People step from a ladder onto a work platform through a gate, and need something to hold on either side of it. That's four handles per machine, 1,600 a year.

The handle is fixed to the outer face of a 38.1 mm square steel post, which is free from 350 to 1,100 mm above the floor. A gloved hand should find a straight grip anywhere from 450 to 900 mm. Don't stand out more than 120 mm from the post. Assume a 1,000 N pull in the worst place. It will be wet, muddy and knocked about.

One bent tube gives a continuous grip without joints for a glove to catch on. Its ends meet the post 585 mm apart, and with 45 mm bends the straight part is 495 mm long, enough for the 450 mm asked. Welded with the centre of its lower end 387 mm above the floor, it is straight from 432 to 927 mm.

The tube is 25.4 mm across with a 2 mm wall. Its centre line stands 90 mm off the post, so 77 mm is clear for a gloved hand and the outside reaches 103 mm.

Even if the ends gave no restraint, 1,000 N in the middle would make 1,000 × 585 / 4 = 146 Nm. On 798 mm³ that is 183 MPa, below the 235 MPa yield of mild steel.

Each end keeps 45 mm of straight tube after the bend, for the bender's grip and a square weld to the post. Bending, welding and paint are all it takes.

The model, in CadQuery:

```python
"""Upper grab. x = 0 is the post's outer face; z = 0 is the centre of the lower end, 387 mm above the floor."""

import cadquery as cq

GRAB = (25.4, 2)  # Tube (diameter, wall)
GRAB_OUT, GRAB_R, GRABS = 90, 45, (525, 1110)  # GRABS: heights of the ends from a level 138 mm below the floor

height = GRABS[1] - GRABS[0]
foot = 0

path = (
    cq.Workplane("XZ")
    .moveTo(0, height)
    .lineTo(GRAB_OUT - GRAB_R, height)
    .tangentArcPoint((GRAB_OUT, height - GRAB_R), relative=False)
    .lineTo(GRAB_OUT, GRAB_R)
    .tangentArcPoint((GRAB_OUT - GRAB_R, 0), relative=False)
    .lineTo(foot, 0)
)

result = (
    cq.Workplane("YZ", origin=(0, 0, height))
    .circle(GRAB[0] / 2)
    .circle(GRAB[0] / 2 - GRAB[1])
    .sweep(path)
)
```
